The main circuit board of a rink robot sits under a box-shaped splash cover. This note is for the cover's front wall, through which most of the cables leave. Use the middle of its lower edge as origin, u to the left, height up, in mm.

It stands on a 4 mm deck, between side walls 254 apart, under a 2 mm lid whose underside is at 150. Deck and lid both have slots of 16.2 x 2.2 at u ±71.1.

Cables pass at three places: (-52,38), (87,38) and (-21,100). Up to five leads lie side by side at one place, and their plugs, up to 22.5 long and 8.5 thick, must go through already fitted. Bought rubber trim for 2 mm sheet, 1 mm thick inside the opening, guards the edges.

No load but the cables. Two a year, in cold damp air.

With no load to speak of, the wall follows the trim and the slots: 2 mm black acrylic, 254 x 150, laser-cut.

Two 16 mm tabs above and two below drop into the slots, so the wall needs no screws and is held once the lid is on. The lower tabs are 3 long and stay 1 short of the deck's underside; the upper ones end level with the lid's top.

Each cable opening is 56 x 14 with corners of 5, which the trim can follow. Inside the trim 54 x 12 is left. The largest plug passes easily, and the leads can lie next to each other. The outermost opening still has 12 mm of wall beside it. Closed openings keep the upper edge whole, so cables are unplugged before the wall lifts out.

CAD program (CadQuery, mm):

```python
"""Cover front wall."""

import cadquery as cq

SIDES = (-1, 1)  # right, left
DECK_Z = 102
DECK_T = 4
COVER_TOP_Y, COVER_H, COVER_T, TAB_W = (-172, 94), 150, 2, 16
COVER_RIM = 4  # the top stands out beyond the walls, and its slots shut their tabs in
COVER_Y = (COVER_TOP_Y[0] + COVER_RIM, COVER_TOP_Y[1] - COVER_RIM)
COVER_TABS = 0.28  # of a wall's length, to each side of its middle
HARNESS_Z, HARNESS_Y = 202, -60  # the upper cable opening: height above the ice, and y from the robot's middle
FRONT_WAYS_Y = (-91, 48)
WIRE_Z = 140
LONG_WAY = (56, 14)
WAY_R = 5
FRONT_WAYS = [*((y, WIRE_Z) for y in FRONT_WAYS_Y), (HARNESS_Y, HARNESS_Z)]  # each passes the longest plug, of 22.5 x 5.8


def mid(pair):
    return (pair[0] + pair[1]) / 2


def span(pair):
    return pair[1] - pair[0]


END_WALL_L = span(COVER_Y) - 2 * COVER_T

length = END_WALL_L
tab = (1 - DECK_T, COVER_H + COVER_T)
ways = [(y - mid(COVER_Y), z - DECK_Z) for y, z in FRONT_WAYS]

wall = cq.Workplane("XY").center(0, COVER_H / 2).box(length, COVER_H, COVER_T)
tabs = (
    cq.Workplane("XY")
    .pushPoints([(j * COVER_TABS * length, mid(tab)) for j in SIDES])
    .box(TAB_W, span(tab), COVER_T)
)
openings = (
    cq.Workplane("XY")
    .pushPoints(ways)
    .box(*LONG_WAY, 2 * COVER_T)
    .edges("|Z")
    .fillet(WAY_R)
)

result = wall.union(tabs).cut(openings)
```
